- Function: carry the free end of a short vacuum pump rotor in a ball bearing, and locate the rotor endwise.
- Datum: the rotor's outer end face; "in" is into the rotor, "out" towards the bearing.
- Rotor: 35 mm bore, whose mouth widens by 0.58 mm all round over the first 1 mm. Vane springs cross it from 30.4 mm in.
- End plate: starts 0.05 mm out, with a 45 mm hole round the shaft.
- Bearing: 25 mm bore, inner ring from 4.45 to 25.05 mm out. A 1.5 mm shim lies before it, on the rotor's side, its bore chamfered 1 mm towards the rotor.
- A screwed spindle clamps the inner ring from outside. Its 25 mm spigot reaches 3 mm into the bearing, followed by an M8 stud 14 mm long.
- Radial load at the bearing: 2.2 kN at most, from 1 bar on the rotor plus its weight. Torque is negligible.
- 419 r/min, in oil, up to 80 °C.
- 400 a year.

Because it supports and locates the rotor but drives next to nothing, a press fit can hold this shaft. It is turned from 42CrMo4 bar and ground between centres.

The inner journal is 35.015 mm in diameter, 0.015 mm tight in the rotor. It goes 28.95 mm in and stops 1.5 mm short of the springs.

A 40 mm collar stops it on the rotor's face. The collar's outer face, 2.95 mm out, backs the shim, and it clears the plate's hole by 2.5 mm all round.

The 25 mm journal ends 3.5 mm inside the bearing. The spindle's 3 mm spigot fits there with 0.5 mm to spare, so the spindle clamps the ring and not the shaft's end. The M8 thread is 16 mm deep and takes 13.5 mm of stud.

The weakest section is the 24.4 mm undercut, 11.8 mm from the bearing's middle: 2.2 kN x 11.8 mm = 26 N·m, or 18 MPa.

The model, in OpenSCAD:

```openscad
// Tail shaft.

$fn = 96;
eps = 0.01;

CENTRE_D = 6;
LEAD_L = 1;  // seats and journals begin with a lead-in of 30 degrees
LEAD = LEAD_L * tan(30);
// DIN 509 E, at each ground shoulder
UNDERCUT = 0.3;
UNDERCUT_L = 2.5;
UNDERCUT_R = 0.8;
SECOND_L = 85;
SECOND_FIXED_GAP = 0.05;
SECOND_END = SECOND_FIXED_GAP - SECOND_L / 2;
TAIL_FIT = 0.015;
TAIL_SHIM = [25.1, 35, 1.5];
SPRING_ROOM = 13.5;
TAIL_COLLAR_D = 40;
TAIL_TAP = 16;
TAIL_CENTRE_D = 10;
REAR_BEARING = [25, 35.5, 52, 20.6];
REAR_BEARING_AT = 4.4;
SHAFT_D = 35;
TAIL_SHORT = 3.5;
M8_PITCH = 1.25;

shoulder = TAIL_SHIM[2] - SECOND_L / 2 - REAR_BEARING_AT;
end = TAIL_SHORT - SECOND_L / 2 - REAR_BEARING_AT - REAR_BEARING[3];

function reversed(points) = [for (i = [len(points) - 1 : -1 : 0]) points[i]];

// Half section of a journal, as radius and length. It runs from an undercut to a lead-in.
function journal(d, start, end) =
    let (
        r = d / 2,
        way = end > start ? 1 : -1,
        ramp = UNDERCUT_L - UNDERCUT / tan(15)
    )
    concat(
        [for (i = [0 : 16])
            let (a = 90 * i / 16)
            [r - UNDERCUT + UNDERCUT_R * (1 - sin(a)), start + way * UNDERCUT_R * (1 - cos(a))]],
        [
            [r - UNDERCUT, start + way * ramp],
            [r, start + way * UNDERCUT_L],
            [r, end - way * LEAD_L],
            [r - LEAD, end]
        ]
    );

// A blind thread, drilled three pitches deeper. It goes down from z = 0.
module tap(d, depth, pitch) {
    core = (d - pitch) / 2;
    floor_z = -depth - 3 * pitch;
    rotate_extrude()
        polygon([
            [0, eps], [d / 2, eps], [d / 2, -depth], [core, -depth],
            [core, floor_z], [0, floor_z - 0.6 * core]
        ]);
}

// The shafts are ground between centres of 60 degrees.
module centre_hole(d = CENTRE_D) {
    depth = d / 2 / tan(30);
    translate([0, 0, -depth])
        cylinder(h = depth + eps, r1 = 0, r2 = d / 2 + eps * tan(30));
}

// It is pressed in up to its collar. The bearing is a push fit, clamped by the screwed spindle, and comes off with the end plate.
module tail_shaft_section() {
    polygon(concat(
        [[0, -SPRING_ROOM]],
        reversed(journal(SHAFT_D + TAIL_FIT, SECOND_END, -SPRING_ROOM)),
        [[TAIL_COLLAR_D / 2, SECOND_END], [TAIL_COLLAR_D / 2, shoulder]],
        journal(REAR_BEARING[0], shoulder, end),
        [[0, end]]
    ));
}

// The shaft lies along y, and +y points into the rotor. The origin lies 42.45 mm in from the rotor's outer end face.
rotate([-90, 0, 0])
    difference() {
        rotate_extrude()
            tail_shaft_section();
        translate([0, 0, -SPRING_ROOM])
            centre_hole();
        translate([0, 0, end])
            rotate([180, 0, 0]) {
                tap(8, TAIL_TAP, M8_PITCH);
                centre_hole(TAIL_CENTRE_D);
            }
    }
```
